The left shoulder of a toy robot is a hollow pod in two halves, front and rear. It turns on the torso by hand and holds the upper arm. Yours is the rear half, 200,000 a year.

Datum: the shoulder's axis, with x from the robot's middle and z up. The torso is split front and rear through the same axis, and closes round the pivot. Its face is at x 34.6. It has a 10.2 mm bore through a 1.6 mm wall and, 4.8 to 6.4 mm inside the face, a 10.5 mm seat for an O-ring of 8 x 1.5.

Screws of 2.3 x 8, heads 4.4 mm, go forward into the front half at (40.2, -8.5) and (40, 17). That half has 3.9 mm spigots there, 0.8 mm high.

The arm's axis passes through (60.6, -21.1) and leans 16.5 degrees outward. Its radius is 7.9 mm at 20 mm above that point, 5.8 at 29 and 5 at 38. A 3.8 mm cross pin at (50.6, 12.5) reaches 9.6 mm back from the joint.

Expect a 70 N pull straight outward.

With the pod split through the shoulder's axis, each half can carry half of the pivot and half of the arm's socket, and the arm is simply laid in. The half is ABS, 1.6 mm thick, from a two-plate mould.

The half-peg is 10 mm across, cored to 5.4 mm so that it is no thick lump. Its 14 mm flange starts 1.8 mm inside the torso's face, behind the wall. A 70 N pull over the whole flange presses on the torso's wall with 70 / 72 mm² = 1 MPa. The flange, 1.4 mm thick, also bends at its root: 70 N x 1.1 mm / (31.4 mm x 1.4² / 6) = 7.5 MPa, against some 40 MPa for ABS. The groove is 8.1 mm across, so the O-ring has 1.2 mm for its 1.5 mm cord, and that squeeze holds the pose. The pod's flat side stays 0.25 mm off the torso.

The arm's opening follows its taper with 0.25 mm of clearance, which falls to 0.1 mm where the arm is thickest. A boss with a 4.05 mm hole takes the cross pin, which keeps the arm from turning or pulling out. A hole that ended just behind the pin, 10.6 mm from the joint, would leave the boss solid behind it, over 6 mm across on a 1.6 mm wall, and the back would show a sink mark. So the hole is cored on, with an end that slopes as the back does: about 16 mm from the joint on the torso's side, 12.5 mm on the outer side. That leaves about the wall's 1.6 mm behind it, where a flat end would leave some 4 mm on the torso's side. The screw heads sink into 4.9 mm wells, and sockets at the joint take the spigots. The back bulges about 21 mm and has a raised plate as decoration.

The part in CadQuery (millimetres):

```python
"""Left pod rear."""

import math
import cadquery as cq


def tan(degrees):
    return math.tan(math.radians(degrees))


def polar(r, degrees, centre=(0, 0)):
    return centre[0] + r * math.cos(math.radians(degrees)), centre[1] + r * math.sin(math.radians(degrees))


def both(*points):
    """A symmetric outline from one half of it."""
    return [*points, *((-x, y) for x, y in reversed(points) if x)]


WALL = 1.6
DRAFT, PIN_DRAFT = 1, 0.6  # degrees: on walls and pockets; on ribs, bosses and bores
PLAY = 0.2
CLEAR_D, WELL_D, WELL_BOSS_D, WELL_FLOOR = 2.6, 4.9, 7.4, 2.4
SPIGOT_D, SPIGOT_H = 3.9, 0.8
PEG_D, PEG_BORE, PEG_FLANGE_D, PEG_FLANGE, PEG_STUB_D, PEG_L = 10, 5.4, 14, (1.8, 3.2), 9.2, 7.8
RING_RIB = (4.8, 6.4)
RING_GROOVE_D = 8.1
RING_GROOVE_W = 2
RING_AT = sum(RING_RIB) / 2
FACE_GAP, SEAM_GAP = 0.25, 0.01
SHOULDER_X = 34.6
POD = ((-23.4, 35.5, 42, 4.5, 5, 0.55), (-22, 33, 45, 9.5, 11.5, 0.58), (-15.5, 31, 47.5, 16.2, 20, 0.6), (-4, 30.5, 51, 21, 24, 0.6), (8, 30.5, 56, 21, 24.3, 0.6), (17.5, 31.5, 59.6, 16.5, 21.3, 0.6),
       (23.8, 35.5, 56.5, 9.5, 13, 0.57), (25.8, 42, 51, 4.5, 5, 0.55))
POD_PLATE, POD_PLATE_H = [(43.5, -18), (48, -6), (52.5, 6), (54.8, 14), (55.4, 19.6), (70, 19.6), (70, -18)], 1.1
POD_SCREWS = [(40.2, -8.5), (40, 17)]
ARM_X = 54.3
ARM_SPLAY = 16.5
ARM_L = 22
UPPER_ARM = [(-38, 5), (-29, 5.8), (-20, 8, 12), (-11.4, 7.6), (-11, 7.1), (0, 8.1), (4, 7.2)]
ARM_PIN, ARM_PIN_D = -35, 3.8  # cross pin into the pod's rear


def stations(rows, grow, count=22):
    """Evenly spaced rows on a smooth curve that rounds off the given ones, moved out by grow."""
    for _ in range(5):
        rows = [rows[0], *(tuple(u + (v - u) * t for u, v in zip(a, b)) for a, b in zip(rows, rows[1:]) for t in (0.25, 0.75)), rows[-1]]
    xs = [r[0] for r in rows]

    def row_at(x):
        k = min(max(sum(v <= x for v in xs) - 1, 0), len(xs) - 2)
        t = min(max((x - xs[k]) / (xs[k + 1] - xs[k]), 0), 1)
        return [u + (v - u) * t for u, v in zip(rows[k], rows[k + 1])]

    fine, ball = [], [polar(grow, 180 * k / 24) for k in range(25)]
    for k in range(201):
        x = xs[0] - grow + (xs[-1] - xs[0] + 2 * grow) * (1 - math.cos(math.pi * k / 200)) / 2
        row, ways = row_at(x), (-1, 1, 1, 1)
        if grow > 0:
            sides = [v + grow * way for v, way in zip(row[1:5], ways)]
        else:
            near = [(row_at(x + along), out) for along, out in ball if xs[0] - 1e-6 <= x + along <= xs[-1] + 1e-6]
            sides = [way * min(way * r[i] + out for r, out in near) for i, way in enumerate(ways, 1)]
        fine.append((x, *sides, row[5]))

    run = [0]
    for a, b in zip(fine, fine[1:]):
        run.append(run[-1] + math.hypot(b[0] - a[0], max(abs(v - u) for u, v in zip(a[1:5], b[1:5]))))
    spaced = []
    for i in range(count):
        s = run[-1] * i / (count - 1)
        k = min(sum(v <= s for v in run) - 1, 199)
        t = (s - run[k]) / (run[k + 1] - run[k])
        spaced.append(tuple(u + (v - u) * t for u, v in zip(fine[k], fine[k + 1])))
    return spaced


def pod_skin(grow=0.0):
    """Rear half of the pod's skin, lofted along z. It reaches a little past the seam, and every face has draft."""
    rows, wires = stations(POD, grow), []
    middle, half_length, past = (rows[0][0] + rows[-1][0]) / 2, (rows[-1][0] - rows[0][0]) / 2, 0.6 - 0.12 * grow
    for z, x0, x1, above, _, full in rows:
        x, half, high = (x0 + x1) / 2, (x1 - x0) / 2, above + past
        flank = half - min(tan(1.5 * DRAFT) * full * high, half * (1 - full) / 2)
        poles = both((half, 0), (flank, full * high), (full * half, high))
        a, b, c, d, e, f = [cq.Vector(x + u, h - past, z - (z - middle) / half_length * tan(1.5 * DRAFT) * h) for u, h in poles]
        arch = cq.Edge.makeSpline(
            [a, (c + d) * 0.5, f],
            tangents=[(b - a) * 6, (d - c) * 3, (f - e) * 6],
            parameters=[0, 0.5, 1],
            scale=False,
        )
        wires.append(cq.Wire.assembleEdges([arch, cq.Edge.makeLine(f, a)]))
    return cq.Workplane(obj=cq.Solid.makeLoft(wires))


def outline(points, r):
    """The edges of a closed outline through corners (x, z), rounded by r."""
    arcs = []
    for before, corner, after in zip([points[-1], *points], points, [*points[1:], points[0]]):
        before, p, after = (cq.Vector(x, 0, z) for x, z in (before, corner, after))
        u, v = before - p, after - p
        half = u.getAngle(v) / 2
        leg = min(r / math.tan(half), 0.48 * u.Length, 0.48 * v.Length)
        u, v = u.normalized(), v.normalized()
        arcs.append([p + u * leg, p + (u + v).normalized() * (leg * (1 - math.sin(half)) / math.cos(half)), p + v * leg] if leg > 0.01 else [p])
    edges = []
    for arc, following in zip(arcs, [*arcs[1:], arcs[0]]):
        if len(arc) > 1:
            edges.append(cq.Edge.makeThreePointArc(*arc))
        edges.append(cq.Edge.makeLine(arc[-1], following[0]))
    return edges


def rise(skin, at):
    """How far from the seam the skin lies, over that place."""
    inside = cq.Edge.makeLine(at, at + cq.Vector(0, 60, 0)).intersect(skin.val())
    return max((v.Y for v in inside.Vertices()), default=0)


def sloping(skin, points, top, r):
    """A prism under the clockwise outline whose wall slopes where it passes from the skin to top above it."""
    over = 0.25
    run = 0.45 * (top + 2 * over)
    rim = []
    for edge in outline(points, r):
        n = 2 * math.ceil(edge.Length() / 14)
        rim += [(edge.positionAt(k / n), edge.tangentAt(k / n).cross(cq.Vector(0, 1, 0))) for k in range(n)]
    depths = [rise(skin, p) for p, _ in rim]
    depths = [max(depth, 0.62 * max(depths)) for depth in depths]  # where the skin is steep the edge stays square

    rings = []
    for out, level, follow in ((run + 0.45, -12, 0), (run, -over, 1), (-run, top + over, 1), (-run, 45, 0)):
        ring = [p + n * out + cq.Vector(0, level + follow * depth, 0) for (p, n), depth in zip(rim, depths)]
        rings.append([cq.Edge.makeBezier([a, middle * 2 - (a + b) * 0.5, b]) for a, middle, b in zip(ring[::2], ring[1::2], [*ring[2::2], ring[0]])])
    walls = [cq.Face.makeRuledSurface(a, b) for lower, upper in zip(rings, rings[1:]) for a, b in zip(lower, upper)]
    ends = [cq.Face.makeFromWires(cq.Wire.assembleEdges(ring)) for ring in (rings[0], rings[-1])]
    return cq.Workplane(obj=cq.Solid.makeSolid(cq.Shell.makeShell([ends[0], *walls, ends[1]])))


def post(at, d, start, end, draft=PIN_DRAFT):
    """A round boss or core pin along y: d across at start, narrowing by the draft toward end."""
    tip = d / 2 - tan(draft) * (end - start)
    return (
        cq.Workplane("XY", origin=(at[0], 0, at[1]))
        .polyline([(0, start), (d / 2, start), (tip, end), (0, end)])
        .close()
        .revolve(360, (0, 0), (0, 1))
    )


def turned(origin, axis, profile):
    """A profile of (along, radius) revolved about the axis; its own seam lies away from the rear."""
    plane = cq.Plane(origin, axis, axis.cross(cq.Vector(0, -1, 0)))
    return (
        cq.Workplane(plane)
        .polyline([(profile[0][0], 0), *profile, (profile[-1][0], 0)])
        .close()
        .revolve(360, (0, 0), (1, 0))
    )


def shoulder_cut(grow=0.0):
    """All that lies on the torso's side of the shoulder face."""
    x = SHOULDER_X + FACE_GAP - grow
    return (
        cq.Workplane("XY")
        .polyline([(20, -2), (x, -2), (x + 37 * tan(DRAFT), 35), (20, 35)])
        .close()
        .extrude(40, both=True)
    )


SHOULDER, INTO_TORSO = cq.Vector(SHOULDER_X, 0, 0), cq.Vector(-1, 0, 0)
ARM_AXIS = cq.Vector(math.sin(math.radians(ARM_SPLAY)), 0, -math.cos(math.radians(ARM_SPLAY)))
ELBOW = cq.Vector(ARM_X, 0, 0) + ARM_AXIS * ARM_L
pin = ELBOW + ARM_AXIS * ARM_PIN
pin_at = (pin.x, pin.z)

skin = pod_skin()
inner_skin = pod_skin(-WALL)

# The room inside, around the screw and pin bosses
room = inner_skin.cut(shoulder_cut(-WALL))
for at in POD_SCREWS:
    room = room.cut(post(at, WELL_BOSS_D, -2, 45, -PIN_DRAFT))
room = room.cut(post(pin_at, ARM_PIN_D + 2.4, 6, 30, -PIN_DRAFT))

# A raised panel with a sloping edge
panel = pod_skin(POD_PLATE_H).intersect(sloping(skin, POD_PLATE, POD_PLATE_H, 12))

# The shoulder's peg, which starts at the torso's face and points into it
(a, b), near, far = PEG_FLANGE, RING_AT - RING_GROOVE_W / 2, RING_AT + RING_GROOVE_W / 2
peg = turned(SHOULDER, INTO_TORSO, [
    (-FACE_GAP - 1, PEG_D / 2), (a, PEG_D / 2), (a + 0.1, PEG_FLANGE_D / 2), (b - 0.1, PEG_FLANGE_D / 2), (b, PEG_STUB_D / 2),
    (near - 0.05, PEG_STUB_D / 2), (near, RING_GROOVE_D / 2), (far, RING_GROOVE_D / 2), (far + 0.05, PEG_STUB_D / 2),
    (PEG_L - 0.3, PEG_STUB_D / 2), (PEG_L, PEG_STUB_D / 2 - 0.5),
])
peg_bore = turned(SHOULDER, INTO_TORSO, [(-FACE_GAP - 3, PEG_BORE / 2), (PEG_L + 0.5, PEG_BORE / 2)])
arm_opening = turned(ELBOW, ARM_AXIS, [(s, r + 0.25) for s, r in ((UPPER_ARM[0][0] - 0.3, 5), (-29, 5.8), (-21, 7.8), (5, 7.8))])

# All that the rear half leaves to the front one
past_seam = cq.Workplane("XY").box(500, 100, 500).translate((0, SEAM_GAP - 50, 0))

half = (
    skin.union(panel)
    .cut(shoulder_cut())
    .union(peg)
    .cut(room)
    .cut(past_seam)
    .cut(peg_bore)
    .cut(arm_opening)
    .cut(post(pin_at, ARM_PIN_D + 0.25, 5, 30).intersect(inner_skin))  # the pin's hole ends at the wall and slopes with it
)

# Well, clearance hole and the socket in which the other half's spigot bottoms
for at in POD_SCREWS:
    half = (
        half.cut(post(at, WELL_D, WELL_FLOOR, 46, -PIN_DRAFT))
        .cut(post(at, CLEAR_D, -1, 3, 0))
        .cut(post(at, SPIGOT_D + PLAY, -1, SPIGOT_H + SEAM_GAP, 0))
    )

result = half
```
